A hardened steel slide runs in a channel and is held down by keepers opposite the channel's floor. One strip beside it must take up play both sideways and towards the keepers.

Heights are from the floor, Y from the slide's centre plane:
- The slide's lower edge has a 45° flank, from Y 23 at height 9.5 to Y 14 at height 0.5.
- The channel wall is at Y 27.
- Through that wall come two M6 adjusting screws at X ±40 and a lock screw at X 14, all at height 5.
- The slide reaches from X -70 to 70 there and moves 10 mm towards +X. The strip must not travel with it.
- Load: about 5 N m of tilt from grinding. The ways are oiled.

One per head, 100 heads a year.

A wedge on the 45° flank does both jobs. Pushed sideways by the screws, it presses the slide against the far wall and, friction apart, equally hard onto the keepers.

Brass runs well on hardened steel and wears before it. I saw the strip from square bar and mill the slanted face with the bar on edge. The section is 12 mm wide and 10.5 high, lies on the floor and leaves 0.5 mm to the channel wall for adjustment.

At 110 mm long it stays under the slide at both ends of travel, since the slide still covers X -60 to 80 at full offset. Two dimples, 6.1 mm across and 1.5 deep, take the tips of the adjusting screws and keep the strip from creeping along. The lock screw bears on the plain back.

The part in CadQuery (millimetres):

```python
"""Gib. Z runs towards the channel's floor, which lies at Z 237: height above the floor is 237 - Z."""

import cadquery as cq

FLOOR_Z = 237
KEEL_Y = 23
GIB_T = 3.5
GAP = 0.5
SLIDE_END, FLANK = FLOOR_Z - GAP, 9
FLANK_Z = SLIDE_END - FLANK
GIB_L, GIB_Y, GIB_Z, GIB_NOSE = 110, KEEL_Y + GIB_T, FLANK_Z - 1, KEEL_Y - FLANK + GAP
GIB_SECTION = [(GIB_NOSE, FLOOR_Z), (GIB_NOSE, SLIDE_END - GAP), (KEEL_Y + 1, GIB_Z), (GIB_Y, GIB_Z), (GIB_Y, FLOOR_Z)]
GIB_SCREW_X, GIB_SCREW_Z = 40, 232
GIB_DIMPLE_D, GIB_DIMPLE_DEPTH = 6.1, 1.5

dimples = (
    cq.Workplane("XZ", origin=(0, GIB_Y, GIB_SCREW_Z))
    .pushPoints([(-GIB_SCREW_X, 0), (GIB_SCREW_X, 0)])
    .circle(GIB_DIMPLE_D / 2)
    .extrude(GIB_DIMPLE_DEPTH)
)

result = (
    cq.Workplane("YZ")
    .polyline(GIB_SECTION)
    .close()
    .extrude(GIB_L / 2, both=True)
    .cut(dimples)
)
```
